One bracket is to hold the servo's potentiometer and the idler gear that drives it. Datum: drum axis, z 0 at the potentiometer's seating face, z up.

The case gives two posts, 3.4 mm across, at (-6.8, 4.5) and (6.9, -4), ending at z 1.2 with holes for 1.7 mm screws from below. The potentiometer hangs below at (-0.92, -1.18): body 9.6 square with corners of 2 mm radius, bush 5 across and 1.2 high, and an ear at (-0.92, 5.62), upper face at z -3.7, for a 1.7 screw. Its 12.4 mm gear turns between z 3.0 and 4.2, on a 4.8 hub from 1.5.

The idler runs on a 1.5×6 steel pin at (3.89, 4.98), underside at z 2.8, pin top at 6. Walls stand at x ±8.8, y -9 and 9.6; in the two corners at y -9, the case's screw posts reach in to x ±5.8 and y -6.1. Loads are slight; the 7.82 mm between the two axes matters most. 20,000 a year.

Since the spacing of the two axes matters most, both are held by one moulding: a 5.02 mm hole for the potentiometer's bush and a bore for the idler's pin. Loads are slight, so a 1.2 mm acetal plate is enough, as thick as the bush is high.

The pin presses into a blind boss, 1.46 mm bore and 2.8 mm deep, which stops it at the right height. The boss's top also carries the idler, and at z 2.8 it stays 0.2 mm under the potentiometer's gear.

Half cups, 1 mm high, fit against the inner sides of the two posts and locate the plate, so the 1.9 mm screw holes only have to clamp. The cups end at z 2.2, below the gear.

A boss reaches down 3.7 mm to the potentiometer's ear and takes its screw, which keeps the body from turning. Plate and bosses draw straight up and down from an injection mould without slides.

The model, in FreeCAD:

```python
"""Sensor carrier. Origin on the drum's axis, at the underside of the plate. It holds both axes of the second feedback mesh."""

import math
import FreeCAD as App
import Part
from FreeCAD import Vector

EDGE = 0.3
CHAMFER = 0.15
TAPER = 0.1
PRESS = 0.04
SLIP = 0.02
# gears: module, teeth
SENSE_PINION, IDLER_WHEEL = (0.3, 14), (0.3, 28)
IDLER_PINION, SENSE_WHEEL = (0.3, 12), (0.3, 40)
CENTRE_GAP = 0.02  # between the axes, since the seats are moulded


def centres(pinion, wheel):
    module, teeth = pinion
    return module * (teeth + wheel[1]) / 2 + CENTRE_GAP


def polar(radius, angle):
    return radius * math.cos(angle), radius * math.sin(angle)


IDLER_ANGLE = 52  # the idler and the potentiometer lie on this line through the drum's axis
IDLER_X, IDLER_DY = polar(centres(SENSE_PINION, IDLER_WHEEL), math.radians(IDLER_ANGLE))
POT_X, POT_DY = polar(centres(SENSE_PINION, IDLER_WHEEL) - centres(IDLER_PINION, SENSE_WHEEL), math.radians(IDLER_ANGLE))
PIN_BOSS_D = 4
IDLER_Z = 16.4
IDLER_PIN_D = 1.5
CARRIER_Z, CARRIER_T, CARRIER_W, CARRIER_FROM, CARRIER_TO, CARRIER_R, CARRIER_FLOOR = 13.6, 1.2, 16.8, -5.8, 6.3, 1, 0.8
CARRIER_POSTS = [(-6.8, 4.5), (6.9, -4)]
SMALL_POST_D = 3.4
CUP_T = 0.9
CUP_H = 1
SMALL_PILOT = 1.4
SMALL_CLEAR = 1.9
POT_H = 4.5
POT_BUSH_D = 5
POT_EAR_Y = 6.8
POT_EAR_T = 0.8

ear, idler, ear_drop = (POT_X, POT_DY + POT_EAR_Y), (IDLER_X, IDLER_DY), POT_H - POT_EAR_T
length = CARRIER_TO - CARRIER_FROM
plate = Part.makeBox(CARRIER_W, length, CARRIER_T, Vector(-CARRIER_W / 2, CARRIER_FROM, 0))
plate = plate.makeFillet(CARRIER_R, [e for e in plate.Edges if e.BoundBox.ZLength > CARRIER_T / 2])
bosses = [Part.makeCylinder(PIN_BOSS_D / 2, CARRIER_T, Vector(x, y, 0)) for x, y in (ear, idler)]

# half cups locate the plate on the two posts
for x, y in CARRIER_POSTS:
    base = Vector(x, y, CARRIER_T)
    cup = Part.makeCylinder(SMALL_POST_D / 2 + CUP_T, CUP_H, base)
    cup = cup.cut(Part.makeCylinder(SMALL_POST_D / 2, CUP_H, base))
    cup = cup.rotated(base, Vector(0, 0, 1), 90)  # keeps the seams out of the half that stays
    reach = abs(x) - CUP_T
    bosses.append(cup.common(Part.makeBox(2 * reach, length, CUP_H, Vector(-reach, CARRIER_FROM, CARRIER_T))))

# the potentiometer's ear is screwed to a boss under the plate
ear_base = Vector(*ear, -ear_drop)
bosses.append(Part.makeCone(SMALL_POST_D / 2, SMALL_POST_D / 2 + TAPER, ear_drop, ear_base))
holes = [
    Part.makeCylinder(SMALL_PILOT / 2, ear_drop + CARRIER_T, ear_base),
    Part.makeCone(SMALL_CLEAR / 2, SMALL_PILOT / 2, EDGE, ear_base),
]

# the idler's pin is pressed home in a blind boss
idler_top = IDLER_Z - CARRIER_Z
bosses.append(Part.makeCylinder(SMALL_POST_D / 2, idler_top + CARRIER_FLOOR, Vector(*idler, -CARRIER_FLOOR)))
holes += [
    Part.makeCylinder((IDLER_PIN_D - PRESS) / 2, idler_top, Vector(*idler, 0)),
    Part.makeCone((IDLER_PIN_D - PRESS) / 2, IDLER_PIN_D / 2 + CHAMFER, CHAMFER, Vector(*idler, idler_top - CHAMFER)),
]

holes += [Part.makeCylinder(SMALL_CLEAR / 2, CARRIER_T, Vector(x, y, 0)) for x, y in CARRIER_POSTS]
pot = Vector(POT_X, POT_DY, 0)
holes += [
    Part.makeCylinder((POT_BUSH_D + SLIP) / 2, CARRIER_T, pot),
    Part.makeCone(POT_BUSH_D / 2 + EDGE, (POT_BUSH_D + SLIP) / 2, EDGE, pot),
]

carrier = plate.multiFuse(bosses).removeSplitter()
for hole in holes:
    carrier = carrier.cut(hole)

result = carrier
Part.show(result)
```
